An open ABS trough that shares air among five tubes has to be closed airtight and for good. Its rim is 7.9 mm wide and 65.9 mm long outside with corners of about 2.2 mm radius, and the opening within is 5.4 × 63.4 mm. The air inside reaches 1.3 bar, and falls to -0.6 bar each time the glove that it serves opens the hand. Above the rim a case cover leaves 1.7 mm. The closing part should find its own place on the trough. 20,000 a year.

Pressure over the opening lifts the lid with 342 mm² × 0.13 = 44.5 N, all the way round, over and over. An ultrasonic weld carries that evenly and needs no screws, so the lid is ABS like the trough.

It is a plate 1.4 mm thick, which leaves 0.3 mm under the cover. Spanning about 6.6 mm between the weld lines, it sees some 2 MPa.

Under it runs a ridge 0.35 mm high and 0.6 mm wide at its base, over the middle of the trough's rim. Its narrow tip takes the vibration first, melts and spreads into the joint. Inside the ridge a tongue 0.8 mm deep drops into the opening with 0.1 mm of play a side; its edges slope by 10° to lead it in. The plate is 0.1 mm a side smaller than the trough's nominal outline.

The model, in CadQuery:

```python
"""Distributor lid. Its tongue locates it in the trough; the ridge round it is the energy director of the ultrasonic weld, and melts into the trough's rim."""

import cadquery as cq

PLAY = 0.1  # a side: round the tongue in the opening, and from the trough's nominal outline in to the plate's edge
GALLERY_SIZE = 8
GALLERY_LENGTH = 66
GALLERY_WALL = 1.3
LID_THICK = 1.4
LID_TONGUE = 0.8
DIRECTOR = 0.35  # height of the ridge that melts in the weld


def gallery_outline(inset):
    outline = (
        cq.Sketch()
        .rect(GALLERY_SIZE - 2 * inset, GALLERY_LENGTH - 2 * inset)
        .vertices()
        .fillet(2.2 - inset)
        .reset()
    )
    return cq.Workplane("XY").placeSketch(outline)


plate = gallery_outline(PLAY).extrude(LID_THICK)
director = gallery_outline(GALLERY_WALL / 2 - 0.25).extrude(-DIRECTOR, taper=30).cut(
    gallery_outline(GALLERY_WALL / 2 + 0.35).extrude(-DIRECTOR, taper=-30)
)
tongue = gallery_outline(GALLERY_WALL + PLAY).extrude(-LID_TONGUE, taper=10)

result = plate.union(director).union(tongue)
```
